Design the front frame of a panel controller. It carries the electronics and must release from its case by finger and thumb, without tools. Sizes in mm, depth from the front face, the rest from its centre.
- Front film: 65.6 square, 0.35 thick with its tape, flush. It must sink freely over 59.5 x 17.5, centred 21 down.
- Pane: 46 x 33 x 0.8, centred 9 up, under the film; view 41.5 x 29.
- Switch stems: four, 3.5 diameter, 15.5 pitch, 21 down.
- Display glass: 48 x 38, centred 9 up, front at 2.95; its legs stand 0.3 beyond the top and bottom edges.
- Display board: front at 8.15; 2.2 tapping screws at (±20, -29.5) and (±29.3, 29.3); side notches 14.5 high, floors at ±29.75.
- Case: 72 square rim at 12, lip 67.7 square and 1.8 high, open for 16 at mid-height on both sides. Side windows 12.6 high from 24.75 to 28.75, inner wall there ±31.56.

A hand may push with 100 N. We need 10,000 a year, rated V-0.

The latches have to flex and the frame has to be V-0, so I mould it in PC-ABS, with 2 mm walls. The skirt rests on the case's rim and passes the 100 N there, clear of the boards.

Each snap arm is 12 mm wide and 1.3 mm thick, and starts at the front wall to gain length. Its barb overlaps the case by about 0.7 mm. Two ribs near the root form a press tab, 0.3 mm proud of the side so that a finger finds it. Pressing there 0.2 mm frees the barb, at roughly 8 N. The board's notch stops the arm after 0.4 mm, and a rounded root keeps the stress near 40 MPa.

One pocket under the whole key row lets the film sink. It leaves a 1.2 mm floor with four stem holes. The pane sits on a 1.5 mm ledge. A rib backs the narrow bar between window and keys. Four bosses carry the board, tied to the skirt by ribs.

CAD program (build123d, mm):

```python
"""Bezel. Front frame; z is the depth."""

from build123d import *

FACE, FACE_R, EDGE_R = 72, 0.8, 0.4
MIDDLE = FACE / 2
OVERLAY, RECESS_R = 65.6, 0.2
WINDOW_R = 0.8
WINDOW_UP = 9
KEY_PITCH = 15.5
KEY_UP = -21
KEYS = [((k - 1.5) * KEY_PITCH, KEY_UP) for k in range(4)]
OVERLAY_T = 0.254
EMBOSS = 0.3
TAPE = 0.1
RECESS = OVERLAY_T + TAPE
KEY_FIELD, KEY_FIELD_R, STEM_HOLE = (59.5, 17.5), 2, 5  # the film is free over the whole row of keys
PANE, PANE_T, OPENING = (46, 33), 0.8, (43, 30)
WALL = 2
RIB = 1.2
DRAFT = 1
RIB_DRAFT = 0.5
PLAY = 0.15
BEZEL_D = 12
LEAD_IN = 0.7
ARM_W, ARM_T, ARM_X = 12, 1.3, 31.4  # latch arms; ARM_X is their outer face
ARM_ROOT_R = ARM_T / 2
BARB = 1.1
BARB_L = 3
BARB_AT = 25
GRIPS, GRIP_T, GRIP_PROUD, GRIP_GAP = (7.8, 10.6), 1.6, 0.3, 1  # depths of the two ribs that make an arm's press tab
BOSS_D = 4.8
PILOT_D = 1.8
RIB_H = 4
CROSS_RIB_UP = -11.5
BOSSES = [(s * x, up) for s in (-1, 1) for x, up in ((20, -29.5), (29.3, 29.3))]
SWITCH_H = 8
KEY_GAP = 0.2
BOARD_FRONT = OVERLAY_T - EMBOSS + KEY_GAP + SWITCH_H
HALF_TURNS = [Rot(0, 0, 0), Rot(0, 0, 180)]


def level(z):
    return Plane.XY.offset(z)


def grown(size, by):
    return size[0] + 2 * by, size[1] + 2 * by


def tab_notch():
    """The opening in the bezel's skirt round a press tab."""
    with BuildPart() as notch:
        with BuildSketch(Plane.YZ.offset(ARM_X)), Locations((0, RECESS + WALL)):
            Rectangle(ARM_W + 2 * GRIP_GAP, BEZEL_D, align=(Align.CENTER, Align.MIN))
        extrude(amount=ARM_ROOT_R)  # level under the arm's root radius, drafted beyond it
        extrude(notch.faces().sort_by(Axis.X)[-1], amount=MIDDLE - ARM_X - ARM_ROOT_R + 1, taper=-DRAFT)
    return notch.part


def latch_arm():
    """Snap arm with a barb behind the panel and a press tab before it"""
    root, tip = RECESS + WALL, BARB_AT + BARB_L
    with BuildPart() as latch:
        with BuildSketch(level(root)), Locations((ARM_X - ARM_T, 0)):
            Rectangle(ARM_T + BARB, ARM_W, align=(Align.MIN, Align.CENTER))
        extrude(amount=tip - root, taper=RIB_DRAFT)
        with BuildSketch(Plane.XZ) as relief:
            with Locations((ARM_X, root)):
                Rectangle(2 * BARB, BARB_AT - root, align=Align.MIN)
            fillet(relief.vertices().group_by(Axis.Y)[0], ARM_ROOT_R)
            with Locations((ARM_X, tip)):
                Polygon((0, 0), (BARB, -BARB_L), (BARB, 0), align=None)
        extrude(amount=ARM_W, both=True, mode=Mode.SUBTRACT)
        with BuildSketch(Plane.YZ.offset(ARM_X)), Locations([(0, depth) for depth in GRIPS]):
            RectangleRounded(ARM_W - 2 * PLAY, GRIP_T, EDGE_R)
        extrude(amount=MIDDLE + GRIP_PROUD - ARM_X, taper=DRAFT)
    return latch.part


notch, latch = tab_notch(), latch_arm()
with BuildPart() as bezel:
    with BuildSketch(level(BEZEL_D)):
        RectangleRounded(FACE, FACE, FACE_R)
    extrude(amount=-BEZEL_D, taper=DRAFT)
    fillet(bezel.edges().group_by(Axis.Z)[0], EDGE_R)
    with BuildSketch(level(BEZEL_D)):
        RectangleRounded(FACE - 2 * WALL, FACE - 2 * WALL, FACE_R)
    extrude(amount=RECESS + WALL - BEZEL_D, taper=DRAFT, mode=Mode.SUBTRACT)
    fillet(bezel.edges(Select.LAST).group_by(Axis.Z)[0], WALL / 4)
    chamfer(bezel.faces().sort_by(Axis.Z)[-1].inner_wires()[0].edges(), LEAD_IN)  # finds the case's lip
    with BuildSketch():  # recess for the overlay
        RectangleRounded(OVERLAY + 2 * PLAY, OVERLAY + 2 * PLAY, RECESS_R)
    extrude(amount=RECESS, mode=Mode.SUBTRACT)
    with BuildSketch():  # rebate for the pane, and room for the keys to sink
        with Locations((0, WINDOW_UP)):
            RectangleRounded(*grown(PANE, PLAY), WINDOW_R)
        with Locations((0, KEY_UP)):
            RectangleRounded(*KEY_FIELD, KEY_FIELD_R)
    extrude(amount=RECESS + PANE_T, taper=DRAFT, mode=Mode.SUBTRACT)
    with BuildSketch(level(RECESS)):  # window and stem holes
        with Locations((0, WINDOW_UP)):
            RectangleRounded(*OPENING, WINDOW_R)
        with Locations(KEYS):
            Circle(STEM_HOLE / 2)
    extrude(amount=WALL, taper=DRAFT, mode=Mode.SUBTRACT)
    with BuildSketch(level(RECESS + WALL)), Locations(BOSSES):  # bosses of the display board
        Circle(BOSS_D / 2)
    extrude(amount=BOARD_FRONT - RECESS - WALL, taper=DRAFT)
    with BuildSketch(level(RECESS + WALL)):  # ribs tie the bosses to the skirt, and back the bar between window and keys
        with Locations([(x, up + (3 if up > 0 else -3)) for x, up in BOSSES]):
            Rectangle(RIB, 4)
        with Locations((0, CROSS_RIB_UP)):
            Rectangle(FACE - WALL, RIB)
    extrude(amount=RIB_H, taper=RIB_DRAFT)
    with BuildSketch(level(BOARD_FRONT)), Locations(BOSSES):
        Circle(PILOT_D / 2)
    extrude(amount=RECESS + WALL - BOARD_FRONT, taper=DRAFT, mode=Mode.SUBTRACT)
    with BuildSketch(level(RECESS + WALL)), Locations(HALF_TURNS), Locations((ARM_X, 0)):  # cheeks beside the press tabs
        Rectangle(MIDDLE - WALL / 2 - ARM_X, ARM_W + 2 * (GRIP_GAP + RIB), align=(Align.MIN, Align.CENTER))
    extrude(amount=BOARD_FRONT - RECESS - WALL - 2 * PLAY, taper=RIB_DRAFT)
    with Locations(HALF_TURNS):
        add(notch, mode=Mode.SUBTRACT)
        add(latch)

result = bezel.part
```
